The middle section of a micro servo's 23.2 x 12 mm body carries the motor and all gear axes, which lie on the centre line at x = -6.3 (motor), -0.4 (fixed 1.17 mm pin) and 5.6 (output), with x from the body's middle toward the lead. Heights run from the lower joint, with the upper joint at 12.4: the motor (10 mm round, 8 along x over its flats, 4 mm pilot) has its face at 10.7, the pin starts at 9.4, a 4 x 3 mm bush for the 1.47 mm output stem stands at 8.9 to 11.9 and takes a 50 N push, an 8.5 mm potentiometer, square toward the motor and turned by the stem, fills 0.7 to 6.2 below it, and gears run on faces at 12.6 (pin, with a 10.04 mm wheel 0.7 thick) and 13.6 (output). Four 1.2 mm screws pass at x = ±10.2, y = ±4.6; the top cover's room has 5.2 mm radius ends about x = ±5.6, the bottom cover has tongues 8 mm long and 0.6 high about x = 1, with outer faces at y = ±5.55, and a 3.5 x 2.3 mm notch for three 1.1 mm wires, and 100,000 a year are needed in damp storage, with 0.1 mm of extra gear spacing already too much.

Gear spacing decides this part. It is one moulding in PA6-GF30, and one mould half forms the seats for pilot (4.02), pin (1.16) and bush (3.97), so the three centres don't depend on how parts fit together.

The pin's seat is 3.2 mm deep and only 0.01 tight, because filled nylon bears about 1 per cent of stretch. The bush sits in a 5.6 mm boss on three ribs; its floor takes 50 N on about 7 mm², inside the bush's chamfer, or 7 MPa.

The motor's pocket has flats that hold its torque. Beside it, a wall round each screw would be 0.3 mm or less, so those two screws run in open channels. The rest is cored up to a 0.9 mm deck, leaving cross walls and a web under the pin. The ribs form a keyed seat for the potentiometer.

Lips on the deck locate the top cover, and rebates take the lower tongues. A finger reaches 1.4 mm into the notch and leaves 0.9 mm for the 1.1 mm wires, so they are pinched.

CAD program (CadQuery, mm):

```python
"""Middle case. z counts from the servo's underside, so the lower joint, where the brief's heights start, is at z = 6.6."""

import math
import cadquery as cq

LENGTH = 23.2
WIDTH = 12
CORNER_R = 0.8
SMALL_R = 0.2
SEAM_BREAK = 0.1
DRAFT = 0.6
LOWER_SEAM = 6.6
UPPER_SEAM = 19
NOTCH_WIDE, NOTCH_DEEP = 3.5, 2.3
WALL, BASE_WALL, FLOOR, RIB = 0.8, 0.85, 0.9, 0.6
ROOM_R = WIDTH / 2 - WALL
LEAD_PINCH = 0.2  # the notch squeezes the lead's insulation
FIT, SNUG, LEAD_IN, MOUTH = 0.05, 0.02, 0.3, 0.15  # play a side of located and of seated parts, and the chamfers of large and small mouths
LIP_HIGH = 0.6
TONGUE_X, TONGUE_LONG, TONGUE_THICK = 1, 8, 0.4
SCREW_X = 10.2
SCREW_Y = 4.6
SCREW_HOLE = 1.4
SCREW_BOSS = 3
THRUST_HIGH, THRUST_D, END_PLAY = 0.2, 2.6, 0.2  # under and over the gears on the middle shaft
BUSH_BOSS_D, REST_BORE, STEM_HOLE = 5.6, 4.2, 2.2  # round the stem's bush, under gear B, and below the bush
MOTOR_WALL_X, POT_WALL_X, SHAFT_WEB = -1.4, 0.5, 3  # between motor and potentiometer


class Gear:
    def __init__(self, module, teeth, shift, addendum):
        self.pitch_d = module * teeth
        self.tip_d = module * (teeth + 2 * (addendum + shift))


PINION_FORM, WHEEL_FORM = (0.5, 0.9), (-0.5, 1.1)
FINE, COARSE = 0.2, 0.3  # modules
MOTOR_PINION, WHEEL_A = Gear(FINE, 10, *PINION_FORM), Gear(FINE, 49, *WHEEL_FORM)
PINION_C, OUTPUT_GEAR = Gear(COARSE, 10, *PINION_FORM), Gear(COARSE, 30, *WHEEL_FORM)
OUTPUT_X = 5.6
MIDDLE_X = OUTPUT_X - (PINION_C.pitch_d + OUTPUT_GEAR.pitch_d) / 2
MOTOR_X = MIDDLE_X - (MOTOR_PINION.pitch_d + WHEEL_A.pitch_d) / 2
OUTPUT_AT, MIDDLE_AT, MOTOR_AT = (OUTPUT_X, 0), (MIDDLE_X, 0), (MOTOR_X, 0)
FACE_A = 0.7
GEAR_GAP = 0.3
A_Z = UPPER_SEAM + THRUST_HIGH
B_Z = A_Z + FACE_A + GEAR_GAP
RUN, CLOSE, GRIP = 0.03, 0.02, 0.03  # on the diameter: the gears' running play, that of the motor's pilot and shaft, and a press
SHAFT_GRIP = 0.01  # glass-filled nylon bears a stretch of 1 in 100 round the middle shaft
GEAR_BORE = 1.2
SHAFT_D = GEAR_BORE - RUN
SHAFT_Z = 16
STEM_COLLAR_HIGH = 0.5
BUSH_D, BUSH_LONG = 4, 3
BUSH_TOP = UPPER_SEAM - STEM_COLLAR_HIGH
BUSH_Z = BUSH_TOP - BUSH_LONG
MOTOR_D = 10
MOTOR_FLATS = 8
MOTOR_Z = 17.3
PILOT_D = 4
POT_D = 8.5
POT_HIGH = 5.5
POT_Z = 7.3
POT_POCKET = 2.5
POT_CORNER_R = 0.6
POT_LEDGE = 0.4
WIRE_D = 1.1
SCREWS = [(sx * SCREW_X, sy * SCREW_Y) for sx in (1, -1) for sy in (1, -1)]
CABLE_SCREWS, MOTOR_SCREWS = SCREWS[:2], SCREWS[2:]

under_deck, pot_top = UPPER_SEAM - FLOOR, POT_Z + POT_HIGH
pocket_z, slope = pot_top - POT_POCKET, math.tan(math.radians(DRAFT))


def level(z):
    return cq.Workplane("XY", origin=(0, 0, z))


def cones(points, z, r0, r1, high):
    cone = cq.Solid.makeCone(r0, r1, high)
    return level(z).pushPoints(points).eachpoint(lambda loc: cone.moved(loc))


def blind_hole(at, z, d, depth, lead_in=MOUTH):
    """A cored hole from z downward, with a chamfer at its mouth."""
    return (
        cq.Workplane("XZ", origin=(*at, z))
        .polyline([(0, 0), (d / 2 + lead_in, 0), (d / 2, -lead_in), (d / 2, -depth), (0, -depth)])
        .close()
        .revolve(360, (0, 0, 0), (0, 1, 0))
    )


def pot_seat(play, z0, z1):
    """Round toward the cable end, square at the terminals."""
    half = POT_D / 2 + play
    flat = half - POT_CORNER_R
    return (
        cq.Workplane("XY", origin=(*OUTPUT_AT, z0))
        .moveTo(0, half)
        .lineTo(-flat, half)
        .tangentArcPoint((-half, flat), relative=False)
        .lineTo(-half, -flat)
        .tangentArcPoint((-flat, -half), relative=False)
        .lineTo(0, -half)
        .threePointArc((half, 0), (0, half))
        .close()
        .extrude(z1 - z0, taper=DRAFT)
    )


def screw_channel(at, z0, z1, play=0.0):
    """Beside the motor there is no space for a wall round a screw: it runs in a channel that is open to the inside."""
    ix, iy = -math.copysign(1, at[0]), -math.copysign(1, at[1])
    wide = SCREW_HOLE + 2 * (SNUG + play)
    return (
        level(z0)
        .moveTo(at[0] + ix * SCREW_HOLE / 2, at[1] + iy * SCREW_HOLE / 2)
        .slot2D(math.sqrt(2) * SCREW_HOLE + wide, wide, 45 * ix * iy)
        .extrude(z1 - z0, taper=DRAFT)
    )


def cell_wires(z):
    """The outlines at height z of the cells between the cross walls, the ribs and the bush's boss."""
    inset = slope * (z - pocket_z)
    wall = WALL + slope * (z - LOWER_SEAM)
    x0, x1 = MOTOR_WALL_X + inset, LENGTH / 2 - wall
    cells = (
        cq.Sketch()
        .push([((x0 + x1) / 2, 0)])
        .rect(x1 - x0, WIDTH - 2 * wall)
        .reset()
        .push(CABLE_SCREWS)
        .circle(SCREW_BOSS / 2 + wall - WALL, mode="s")
        .reset()
        .push([(POT_WALL_X + WALL / 2, 0)])
        .rect(WALL + 2 * inset, WIDTH, mode="s")
        .reset()
        .push([OUTPUT_AT])
        .circle(BUSH_BOSS_D / 2 + inset, mode="s")
        .rect(RIB + 2 * inset, WIDTH, mode="s")
        .reset()
        .push([(OUTPUT_X + LENGTH / 2, 0)])
        .rect(LENGTH, RIB + 2 * inset, mode="s")
        .reset()
        .vertices()
        .fillet(SMALL_R - inset)
    )
    faces = sorted(cells, key=lambda f: f.Center().x + f.Center().y)
    return [face.moved(cq.Location((0, 0, z))).outerWire() for face in faces]


part = (
    level(LOWER_SEAM)
    .placeSketch(cq.Sketch().rect(LENGTH, WIDTH).vertices().fillet(CORNER_R))
    .extrude(UPPER_SEAM - LOWER_SEAM, taper=DRAFT)
    .faces("<Z or >Z")
    .edges()
    .chamfer(SEAM_BREAK)
)

# on the deck: lips that locate the top cover, a thrust face for gear A and a rest for gear B
lip_outside, lip_inside = 2 * (ROOM_R - FIT), 2 * (ROOM_R - FIT - WALL)
lips = (
    level(UPPER_SEAM)
    .slot2D(2 * OUTPUT_X + lip_outside, lip_outside)
    .extrude(LIP_HIGH)
    .faces(">Z")
    .edges()
    .chamfer(LEAD_IN)
    .cut(level(UPPER_SEAM).slot2D(2 * OUTPUT_X + lip_inside, lip_inside).extrude(LIP_HIGH))
    .cut(level(UPPER_SEAM).rect(2 * OUTPUT_X, WIDTH).extrude(LIP_HIGH))
)
thrust_face = level(UPPER_SEAM).moveTo(*MIDDLE_AT).circle(THRUST_D / 2).extrude(THRUST_HIGH)
rest = (
    level(UPPER_SEAM)
    .moveTo(*OUTPUT_AT)
    .circle(REST_BORE / 2 + WALL)
    .circle(REST_BORE / 2)
    .extrude(B_Z - UPPER_SEAM)
    .cut(level(UPPER_SEAM).moveTo(*MIDDLE_AT).circle(WHEEL_A.tip_d / 2 + GEAR_GAP).extrude(B_Z - UPPER_SEAM))
)
part = part.union(lips).union(thrust_face).union(rest)

# from below: the motor's pocket, and the room for the wires
motor_high = MOTOR_Z - LOWER_SEAM
motor_play = FIT + slope * motor_high
motor_pocket = (
    level(LOWER_SEAM)
    .moveTo(*MOTOR_AT)
    .circle(MOTOR_D / 2 + motor_play)
    .extrude(motor_high, taper=DRAFT)
    .intersect(
        level(LOWER_SEAM)
        .moveTo(*MOTOR_AT)
        .rect(MOTOR_FLATS + 2 * motor_play, 2 * MOTOR_D)
        .extrude(motor_high, taper=DRAFT)
    )
)
room_x0, room_x1 = MOTOR_X + MOTOR_FLATS / 4, LENGTH / 2 - WALL
room_high = pocket_z - LOWER_SEAM
room = (
    level(LOWER_SEAM)
    .moveTo((room_x0 + room_x1) / 2, 0)
    .rect(room_x1 - room_x0, WIDTH - 2 * WALL)
    .extrude(room_high, taper=DRAFT)
    .cut(cones(CABLE_SCREWS, LOWER_SEAM, SCREW_BOSS / 2, SCREW_BOSS / 2 + slope * room_high, room_high))
)
part = part.cut(motor_pocket).cut(room)

# cored out up to the deck, leaving two cross walls, and the bush's boss on three ribs
for low, high in zip(cell_wires(pocket_z), cell_wires(under_deck)):
    part = part.cut(cq.Workplane(obj=cq.Solid.makeLoft([low, high], True)))

# the potentiometer's keyed seat in the ribs, and the web that holds the middle shaft
part = part.cut(pot_seat(SNUG + slope * POT_POCKET, pocket_z, pot_top))
part = part.cut(pot_seat(-POT_LEDGE, pot_top, BUSH_Z - FLOOR))
part = part.union(
    level(SHAFT_Z - WALL)
    .moveTo((MOTOR_WALL_X + POT_WALL_X) / 2, 0)
    .rect(POT_WALL_X - MOTOR_WALL_X + WALL, SHAFT_WEB)
    .extrude(under_deck - SHAFT_Z + WALL)
)

# seats for the motor's pilot, the middle shaft and the bush: one mould half forms all three, which holds their centres to 0.02
part = part.copyWorkplane(level(UPPER_SEAM)).pushPoints([MOTOR_AT]).hole(PILOT_D + CLOSE)
part = part.cut(blind_hole(MIDDLE_AT, A_Z, SHAFT_D - SHAFT_GRIP, A_Z - SHAFT_Z))
part = part.cut(blind_hole(OUTPUT_AT, UPPER_SEAM, BUSH_D - GRIP, UPPER_SEAM - BUSH_Z, (REST_BORE - BUSH_D + GRIP) / 2))
part = part.copyWorkplane(level(UPPER_SEAM)).pushPoints([OUTPUT_AT]).hole(STEM_HOLE)

# holes for the screws
part = part.copyWorkplane(level(UPPER_SEAM)).pushPoints(SCREWS).hole(SCREW_HOLE)
part = part.cut(cones(CABLE_SCREWS, LOWER_SEAM, SCREW_HOLE / 2 + slope * motor_high, SCREW_HOLE / 2, motor_high))
for at in MOTOR_SCREWS:
    part = part.cut(screw_channel(at, LOWER_SEAM, MOTOR_Z - SMALL_R, slope * motor_high))

# rebates for the bottom cover's tongues; the finger that pinches the lead in its notch
part = part.cut(
    level(LOWER_SEAM)
    .moveTo(TONGUE_X, 0)
    .rect(TONGUE_LONG + 2 * FIT, 2 * (ROOM_R + TONGUE_THICK))
    .extrude(LIP_HIGH + END_PLAY)
)
part = part.union(
    level(LOWER_SEAM)
    .moveTo(LENGTH / 2 - FIT - BASE_WALL / 2, 0)
    .rect(BASE_WALL, NOTCH_WIDE - 2 * FIT)
    .extrude(-(NOTCH_DEEP - WIRE_D + LEAD_PINCH))
)

result = part
```
